Background: a toy robot's shoulder armour is a hollow shell in two halves. It swings with the shoulder shaft, and the arm lifts sideways inside it. This is the rear half. Datum: the shoulder axis, which lies in the seam, measured outward; sizes in mm.

- Shaft: square head 12 × 12, from 1.3 to 3 out, on a 10.7 neck; it must drive the armour with little slack.
- Lift axis: fore and aft, crossing the shoulder axis 12.5 out.
- Arm eye on that axis: 14.8 diameter, 15 wide, centred on the seam, 8.15 bore; the arm's neck is 14.4 diameter.
- The arm lifts from 10° to 95° and must stop at both ends.
- A silicone washer, 12 × 8.5 × 1.5, brakes the eye's rear face and must hold at least 28 mN·m.
- The front half offers a screw boss 7.6 ahead of the seam, with a spigot 4 across and 1 long, for a 2.3 × 8 tapping screw, and a 1.8 pin at its rim, 7 out and 16.2 above the shoulder axis.
- It is a coloured, visible piece handled by children; 200,000 a year.

The lift joint decides this half. A 7.4 mm hollow post stands on the rear wall, passes right through the arm's eye and meets the front half's boss 7.6 mm beyond the seam. The screw runs inside the post, so the eye turns on smooth plastic and not on a thread, and tightening the screw cannot change the brake's squeeze.

The washer's seat is 8.65 mm behind the seam, which presses the washer from 1.5 to about 1.2 mm. At roughly 0.3 MPa over 56 mm² that is some 17 N, or about 60 mN·m with friction of 0.7 at a radius of 5.1 mm. This is to be tested.

A pocket with 0.08 mm clearance a side takes half of the square head. The ends of the slot for the arm's neck are the lift stops.

The piece is moulded in coloured ABS, so scratches show no other colour. Its wall is 1.5 mm. Raised panels and a fin give the armour its look.

A plain room inside would leave 3 mm under the main panel, a ring 3.2 mm thick round the screw's well at the washer's seat, solid blocks up to 3.8 mm wide beside the shaft's head, and a fin over 4 mm thick. These would leave sink marks on a visible piece. So the room follows the panel, up to 1.5 mm from its edges: the wall is 1.6 mm there, and 2.1 mm along the panel's edge and low border. The fin is cored from the seam to a wall of 1.5 to 1.7 mm, with some 2 mm at its ends. The well is 9 mm across from the outside down to 10.15 mm behind the seam, which leaves 1.5 mm round it and under the washer. Two angled ribs, 0.8 to 1.2 mm thick, hold the square head and run on rearward to the wall; their sides drive the armour. The boss for the rim pin is cored 7.5 mm deep; some 3 mm stay at its end, where a faint mark may show.

The part in CadQuery (millimetres):

```python
"""Armour rear right. Y runs outward along the shoulder axis from the shell's inner face, X down, and Z rearward from the seam."""

import math
import cadquery as cq

LIMB_WALL = 1.5
DRAFT, PIN_DRAFT, SKIN_DRAFT = (math.tan(math.radians(a)) for a in (1.2, 1, 2))
SHUT_OFF = math.tan(math.radians(3.5))  # the lean of an opening's edge, beside which the mould's halves shut on each other
FAR = 45  # beyond the outside of every shell
CLEAR_D = 2.5
WELL_D = 5
WELL_BOSS_D, SPIGOT_D, SPIGOT_H, SEAT_H = 7.4, 4, 1, 2.6
DOWEL_D, DOWEL_H, DOWEL_PLAY, DOWEL_BOSS_D = 1.8, 2.2, 0.1, 3.8  # rim pins keep each seam flush; the boss is round a pin's hole
PLAY = 0.2
BRAKE_WASHER, WASHER_SQUEEZE = (12, 8.5, 1.5), 0.35  # the silicone that brakes lifts and elbows
BRAKE_T = BRAKE_WASHER[2] - WASHER_SQUEEZE
LIFT_U = 12.5
LIFT_RANGE = (10, 95)
SHAFT_HEAD, SHAFT_HEAD_U, SHAFT_NECK_D = 12, (1.3, 3), 10.8
ARMOUR = [(0, -17.3, 17, 17.5, 3.3), (8, -18.6, 16.8, 18.3, 3.3), (16, -18, 15, 18, 3.2), (22, -16.8, 11.5, 16.7, 3.1), (26.5, -14.8, 7, 14.5, 3), (29.2, -11, 3, 11, 2.8)]
ARMOUR_PANEL = [(-12.5, 1.2), (-13, 14), (-10.5, 22), (2.5, 24), (8.5, 14.5), (11.5, 1.2)]
ARMOUR_BORDER = [(-15.3, 0.8), (-16, 15), (-13.3, 25), (3.8, 26.8), (11, 16), (14.2, 0.8)]
ARMOUR_FIN = [(-16.6, 2), (-18.2, 2.5), (-21, 18), (-17.3, 22), (-15.8, 21)]
FIN_ROOM = [(-15, 8), (-17.5, 8), (-19.2, 17.5), (-16.9, 20), (-15, 20)]  # the fin's core, which opens into the room
HEAD_RIB = [(4, 3.1), (6.1, 3.1), (6.1, -1), (7, -1), (7, 4), (4, 4)]  # holds one side of the shaft's square head
COLLAR_D = 15
COLLAR_U = -1.4
RING_D = 12
ARMOUR_DOWEL = (-16.2, 7)
ARM_NECK_D = 14.4
ARM_EYE_W = 7.6
WASHER_SEAT = ARM_EYE_W - 0.1 + BRAKE_T


def polar(radius, angle, centre=(0, 0)):
    a = math.radians(angle)
    return (centre[0] + radius * math.cos(a), centre[1] + radius * math.sin(a))


def grown(outline, by):
    """The outline with each side moved outward."""
    n = len(outline)
    way = math.copysign(1, sum(outline[i - 1][0] * outline[i][1] - outline[i][0] * outline[i - 1][1] for i in range(n)))
    normals = [cq.Vector(b[1] - a[1], a[0] - b[0]).normalized() * way for a, b in zip(outline, [*outline[1:], outline[0]])]
    moves = [(normals[i - 1] + normals[i]) * (by / (1 + normals[i - 1].dot(normals[i]))) for i in range(n)]
    return [(x + m.x, y + m.y) for (x, y), m in zip(outline, moves)]


def solid_of(faces):
    return cq.Workplane(obj=cq.Solid.makeSolid(cq.Shell.makeShell(faces)))


def polyhedron(*rings):
    polygons = [rings[0], rings[-1], *([a[i - 1], a[i], b[i], b[i - 1]] for a, b in zip(rings, rings[1:]) for i in range(len(a)))]
    return solid_of([cq.Face.makeFromWires(cq.Wire.makePolygon(p, close=True)) for p in polygons])


def block(outline, root, tip, draft=DRAFT):
    """A drafted prism along Z that has this outline at its tip."""
    return polyhedron([(*p, tip) for p in outline], [(*p, root) for p in grown(outline, draft * abs(root - tip))])


def peg(at, d, root, tip):
    """A drafted round along Z that has this diameter at its tip."""
    length = abs(root - tip)
    return cq.Workplane(obj=cq.Solid.makeCone(d / 2, d / 2 + PIN_DRAFT * length, length, cq.Vector(at[0], at[1], tip), cq.Vector(0, 0, root - tip)))


def spun(profile, at=(0, 0)):
    """A profile of (radius, z) revolved about Z."""
    return cq.Workplane("XZ", origin=(at[0], at[1], 0)).polyline(profile).close().revolve(360, (0, 0, 0), (0, 1, 0))


def plate(outline, top, bevel=(0.7, 1), floor=0, draft=DRAFT):
    """An armour plate that stands on the parting: a flat top, and a bevel (wide, deep) round it."""
    wide, deep = bevel
    ring = lambda by, z: [(x, y, z) for x, y in grown(outline, by)]
    return polyhedron(ring(-wide, top), ring(0, top - deep), ring(draft * (top - deep - floor), floor))


def row_at(rows, y, smooth=True):
    """The row at y, on curves that pass through the given rows and never overshoot them."""
    y = min(max(y, rows[0][0]), rows[-1][0])
    k = max(i for i in range(len(rows) - 1) if rows[i][0] <= y)
    rate = lambda i, c: (rows[i + 1][c] - rows[i][c]) / (rows[i + 1][0] - rows[i][0])
    h, out = rows[k + 1][0] - rows[k][0], []
    t = (y - rows[k][0]) / h
    for c, (a, b) in enumerate(zip(rows[k], rows[k + 1])):
        m = rate(k, c)
        p, q = (2 * m * n / (m + n) if m * n > 0 else 0 for n in (rate(max(k - 1, 0), c), rate(min(k + 1, len(rows) - 2), c))) if smooth else (m, m)
        out.append((1 + 2 * t) * (1 - t) ** 2 * a + t * t * (3 - 2 * t) * b + h * t * (1 - t) * ((1 - t) * p - t * q))
    return out


def row_inside(rows, y, inset):
    """The row at y of the surface that lies inset under the skin."""
    near = [(row_at(rows, y + inset * math.sin(t)), inset * math.cos(t)) for t in (math.radians(a) for a in range(-90, 91, 9 if inset else 90))]
    pick = min if inset > 0 else max
    return [y, *(way * pick(way * r[c] - back for r, back in near) for c, way in ((1, -1), (2, 1), (3, 1))), *row_at(rows, y)[4:]]


def section(points, y, shear):
    """A half section across Y at y: a smooth arch inside the points (x, z)."""
    poles = [cq.Vector(x, y + shear * (z - points[0][1]), z) for x, z in points]
    spans = len(poles) - 3
    knots = [0] * 3 + list(range(spans + 1)) + [spans] * 3
    through = []
    for u in range(spans + 1):  # the cubic B-spline of these poles, at each of its knots
        k = min(u, spans - 1) + 3
        d = poles[k - 3:k + 1]
        for r in (1, 2, 3):
            for j in range(3, r - 1, -1):
                low, high = knots[k - 3 + j], knots[k + 1 + j - r]
                d[j] = d[j - 1] + (d[j] - d[j - 1]) * ((u - low) / (high - low))
        through.append(d[3])
    tangents = [(poles[1] - poles[0]) * 3, (poles[-1] - poles[-2]) * 3]
    return cq.Edge.makeSpline(through, tangents=tangents, parameters=[float(u) for u in range(spans + 1)], scale=False)


def lofted(arches):
    """The solid under a loft of arches, shut by flat ends and a flat parting face."""
    loft = cq.Solid.makeLoft([cq.Wire.assembleEdges([a]) for a in arches])
    skin = next(f for f in loft.Faces() if f.geomType() == "BSPLINE")
    outer = (arches[0], arches[-1])
    feet = [cq.Edge.makeLine(a.endPoint(), a.startPoint()) for a in outer]
    ends = [cq.Face.makeFromWires(cq.Wire.assembleEdges([a, foot])) for a, foot in zip(outer, feet)]
    rims = sorted(skin.Edges(), key=lambda e: e.Center().z)[:2]
    base = cq.Face.makeFromWires(cq.Wire.assembleEdges([*rims, *feet]))
    return solid_of([skin, *ends, base])


def dome(rows, inset=0, count=16):
    """Half of a flowing body through rows (y, x0, x1, top, fullness at x0, at x1); 2 is an ellipse, 6 nearly square. With inset: the room inside, or a skin outside."""
    start, end = rows[0][0] + inset, rows[-1][0] - inset
    fine = [row_inside(rows, start + (end - start) * k / 60, inset) for k in range(61)]
    run = [0]
    for a, b in zip(fine, fine[1:]):
        run.append(run[-1] + math.hypot(b[0] - a[0], max(abs(u - v) for u, v in zip(a[1:4], b[1:4]))))
    laid, base, arches = [(s, *r) for s, r in zip(run, fine)], -0.5 * (inset > 0), []
    for k in range(count):
        s = run[-1] * k / (count - 1)
        _, y, x0, x1, top, n0, n1 = row_at(laid, s, False)
        steep = 2 / (row_at(laid, min(s + 1, run[-1]), False)[1] - row_at(laid, min(s + 1, run[-1]) - 2, False)[1] + 0.3)
        middle, points = (x0 + x1) / 2, []
        for angle in range(0, 181, 15):
            c, up, n = abs(math.cos(math.radians(angle))), math.sin(math.radians(angle)) * (angle < 180), n0 if angle < 90 else n1
            r, reach = (c ** n + up ** n) ** (-1 / n), (x0 if angle < 90 else x1) - middle
            rise = (top - base) * r * up
            points.append((middle + (reach - math.copysign(SKIN_DRAFT * max(steep, 1) * rise, reach)) * r * c, base + rise))
        arches.append(section(points, y, DRAFT * (1 - 2 * k / (count - 1))))
    return lofted(arches)


def height(rows, x, y, lift=0):
    """How high a dome's skin stands over (x, y), or a surface that is lifted off the skin."""
    _, x0, x1, top, n0, n1 = row_inside(rows, y, -lift)
    middle = (x0 + x1) / 2
    t, n = ((middle - x) / (middle - x0), n0) if x < middle else ((x - middle) / (x1 - middle), n1)
    return lift + (top - lift) * max(1 - t ** n, 0) ** (1 / n)


def stencil(rows, outline, rise, bevel):
    """The prism that bounds a panel on a dome, with its flanks bevelled where they cross the skin."""
    def ring(by, level):
        corners = [cq.Vector(*p) for p in grown(outline, by)]
        sides = [[a + (b - a) * (k / 3) for k in range(4)] for a, b in zip(corners, corners[1:] + corners[:1])]
        return [cq.Edge.makeSpline([cq.Vector(p.x, p.y, level(p)) for p in side], parameters=[0, 1, 2, 3]) for side in sides]

    rings = [ring(-bevel, lambda p: FAR), ring(-bevel, lambda p: height(rows, p.x, p.y, 1.6 * rise)),
             ring(bevel, lambda p: height(rows, p.x, p.y, -0.6 * rise)), ring(bevel + DRAFT * FAR, lambda p: -10)]
    flanks = [cq.Face.makeRuledSurface(a, b) for upper, lower in zip(rings, rings[1:]) for a, b in zip(upper, lower)]
    return solid_of([*flanks, *(cq.Face.makeFromWires(cq.Wire.assembleEdges(r)) for r in (rings[0], rings[-1]))])


def panel(rows, outline, rise, bevel=0.8):
    """A raised panel that follows a dome's skin."""
    return dome(rows, -rise).intersect(stencil(rows, outline, rise, bevel))


def screw_well(screw):
    z = -screw[2]
    socket, r = (SPIGOT_D + PLAY) / 2, CLEAR_D / 2
    return spun([(0, z - 1), (socket + 0.3, z - 1), (socket + 0.3, z), (socket, z + 0.3), (socket, z + SPIGOT_H), (r, z + SPIGOT_H), (r, z + SEAT_H),
                 (WELL_D / 2, z + SEAT_H), (WELL_D / 2 + PIN_DRAFT * (FAR - z), FAR), (0, FAR)], screw[:2])


def dowel_hole(at):
    """The hole for a rim pin, with a lead-in at its mouth."""
    r, bottom = (DOWEL_D + DOWEL_PLAY) / 2, DOWEL_H + 0.5
    return spun([(0, -0.1), (r + 0.4, -0.1), (r, 0.3), (r, bottom), (0, bottom)], at)


ARMOUR_ROWS = [(*r, r[-1]) for r in ARMOUR]
LIFT_SCREW = (0, LIFT_U, ARM_EYE_W)


def armour_openings():
    """The slot in which the arm lifts, whose ends stop it, and the seat of the shaft."""
    reach, (low, high), centre = ARM_NECK_D / 2 - 0.1, LIFT_RANGE, (0, LIFT_U)
    a, b = polar(reach, low - 90, centre), polar(reach, high + 90, centre)
    outline = [a, polar(30, low, a), polar(45, (low + high) / 2, centre), polar(30, high, b), b]
    u0, u1, half = *SHAFT_HEAD_U, SHAFT_HEAD / 2 + 0.08
    slot = plate(outline, ARM_EYE_W - 0.1, bevel=(3.8, 3.8), floor=-1, draft=SHUT_OFF)
    neck = cq.Workplane("XZ", origin=(0, u0, 0)).circle(SHAFT_NECK_D / 2).extrude(u0 - COLLAR_U + 1)
    head = block([(-half, u0 - 0.08), (half, u0 - 0.08), (half, u1 + 0.08), (-half, u1 + 0.08)], -1, half, PIN_DRAFT)
    return [slot, neck, head]


def armour_rear():
    centre = LIFT_SCREW[:2]
    collar = (
        cq.Workplane("XY")
        .polyline([(0, COLLAR_U), (-COLLAR_D / 2, COLLAR_U + 0.1), (-COLLAR_D / 2, 1), (0, 1)])
        .close()
        .revolve(180, (0, 0, 0), (0, 1, 0))
    )
    half = (
        dome(ARMOUR_ROWS, count=12)
        .union(panel(ARMOUR_ROWS, ARMOUR_BORDER, 0.6, 0.5))
        .union(panel(ARMOUR_ROWS, ARMOUR_PANEL, 1.5, 1.3))
        .union(plate(ARMOUR_FIN, 4.5, bevel=(0.6, 1.5)))
        .union(collar)
    )

    # the room follows the main panel and the fin, which would sink if they were solid
    under_panel = dome(ARMOUR_ROWS, 0.1, count=12).intersect(block(grown(ARMOUR_PANEL, -LIMB_WALL), 9, 20, PIN_DRAFT))
    rib = block(HEAD_RIB, FAR, -1, PIN_DRAFT / 2)
    room = (
        dome(ARMOUR_ROWS, LIMB_WALL, count=12)
        .union(under_panel)
        .union(block(FIN_ROOM, -1, 3))
        .cut(peg(ARMOUR_DOWEL, DOWEL_BOSS_D, FAR, -1))
        .cut(peg(centre, RING_D, FAR, WASHER_SEAT))
        .cut(rib)
        .cut(rib.mirror("YZ"))
    )
    half = half.cut(room)
    for opening in armour_openings():
        half = half.cut(opening)

    half = half.union(peg(centre, WELL_BOSS_D, WASHER_SEAT + 0.5, -ARM_EYE_W)).cut(screw_well(LIFT_SCREW))
    # the well widens behind the washer's seat, and the rim pin's boss is cored
    return (
        half.cut(peg(centre, RING_D - 2 * LIMB_WALL, FAR, WASHER_SEAT + LIMB_WALL))
        .cut(peg(ARMOUR_DOWEL, 1.2, -1, 7.5))
        .cut(dowel_hole(ARMOUR_DOWEL))
    )


result = armour_rear()
```
